Lower jaw of a clamp that holds a surgical arm on a table's side rail. Datum: the rail's outer face and lower edge.

- Rail: steel, 10 or 9.5 mm thick, back corner broken by 1 mm. The jaw must press it up and against a fixed face at the datum. 20 mm is free behind it.
- Driven by a carriage whose flat face is 28 mm outboard, from 21 to 65 mm below the edge. It has two M8 threads on the centre line, 31 and 47 mm below, 14 mm deep.
- On the way it passes a housing slot 26 mm wide, 20 to 75 mm below the edge. The housing is round, 100 mm across, and at its nearest 12 mm outboard of the rail's outer face. The cover outside is open 78 mm wide, but only 28 mm from 42 mm downward.
- Travel: 16 mm down from the clamped position.
- Load: 2.1 kN upward on the rail.
- Wiped with disinfectant. 150 a year.

The rail has to be pushed two ways by one movement, so the jaw's bar ends in a 45° slope that catches the rail's lower back corner. A thinner rail only lets the jaw rise a little further. The bar is 76 mm wide, nearly all that the cover's opening allows, to steady the arm along the rail.

A tongue 24 mm wide goes down and back through the slots to the carriage. Two M8 screws sit in deep counterbores and grip 13 mm. Opened by 16 mm, the tongue ends 72 mm below the rail, 3 mm short of the slots' end.

The weakest section is the tongue's neck, 24 × 13 mm. The rail presses on the slope 14 mm behind the neck's middle and about 23 mm above its lower end, and at 45° it pushes sideways as hard as down: 2,100 × (14 + 23) / 676 = 115 MPa, and 7 more of direct load. Strength alone would allow a softer alloy; I take 7075 because a steel corner bears on the slope. It is milled from a block and anodised.

CAD program (CadQuery, mm):

```python
"""Moving jaw, in its clamped position. The rail's outer face lies at y = 62, its lower edge at z = -83; y runs toward the table, z up."""

import cadquery as cq

CLEAR = {2.5: 2.9, 3: 3.4, 4: 4.5, 5: 5.5, 6: 6.6, 8: 9}
HEAD_ROOM = {2.5: 5.2, 3: 6.2, 4: 7.6, 5: 9.2, 6: 11, 8: 14}
BASE_R = 50
CARRIAGE_BACK = 34
RAIL_Y = 62
RAIL_TOP = -58
RAIL_HEIGHT = 25
RAIL_WIDTH = 10
JAW_HALF = 38
JAW_BACK = 80
TONGUE_HALF, TONGUE_TOP, TONGUE_BOTTOM, TONGUE_SCREW_Z = 12, -106, -139, (-114, -130)
TONGUE_SCREW, TONGUE_GRIP = 8, 13


def jaw_groove(edge, way, slope):
    """The slope for one edge of the rail, which draws rails 9 to 10 thick against the fixed jaw."""
    foot = RAIL_Y + RAIL_WIDTH - 2
    return [(foot, edge + way), (foot + slope, edge + way * (1 - slope))]


def make_moving_jaw():
    edge, front = RAIL_TOP - RAIL_HEIGHT, BASE_R + 1
    jaw = (
        cq.Workplane("YZ")
        .polyline([(front, edge - 1), *jaw_groove(edge, -1, 5), (JAW_BACK, edge + 4), (JAW_BACK, edge - 12), (front, edge - 12)])
        .close()
        .extrude(JAW_HALF, both=True)
    )
    half = [(TONGUE_HALF + 6, edge - 11), (TONGUE_HALF + 6, edge - 12), (TONGUE_HALF, edge - 12), (TONGUE_HALF, TONGUE_BOTTOM)]
    tongue = (
        cq.Workplane("XZ", origin=(0, RAIL_Y + 2, 0))
        .polyline([*half, *((-x, z) for x, z in reversed(half))])
        .close()
        .extrude(RAIL_Y + 2 - front)
        .edges("|Y")
        .edges(cq.selectors.BoxSelector((-TONGUE_HALF - 1, front, edge - 13), (TONGUE_HALF + 1, RAIL_Y + 2, edge - 11.5)))
        .fillet(5.2)
    )
    foot = cq.Workplane("XY", origin=(0, CARRIAGE_BACK, TONGUE_BOTTOM)).box(
        2 * TONGUE_HALF, front - CARRIAGE_BACK, TONGUE_TOP - TONGUE_BOTTOM, centered=(True, False, False)
    )
    return (
        jaw.union(tongue)
        .union(foot)
        .copyWorkplane(cq.Workplane("ZX", origin=(0, RAIL_Y + 2, 0)))
        .pushPoints([(z, 0) for z in TONGUE_SCREW_Z])
        .cboreHole(CLEAR[TONGUE_SCREW], HEAD_ROOM[TONGUE_SCREW], RAIL_Y + 2 - CARRIAGE_BACK - TONGUE_GRIP)
    )


result = make_moving_jaw()
```
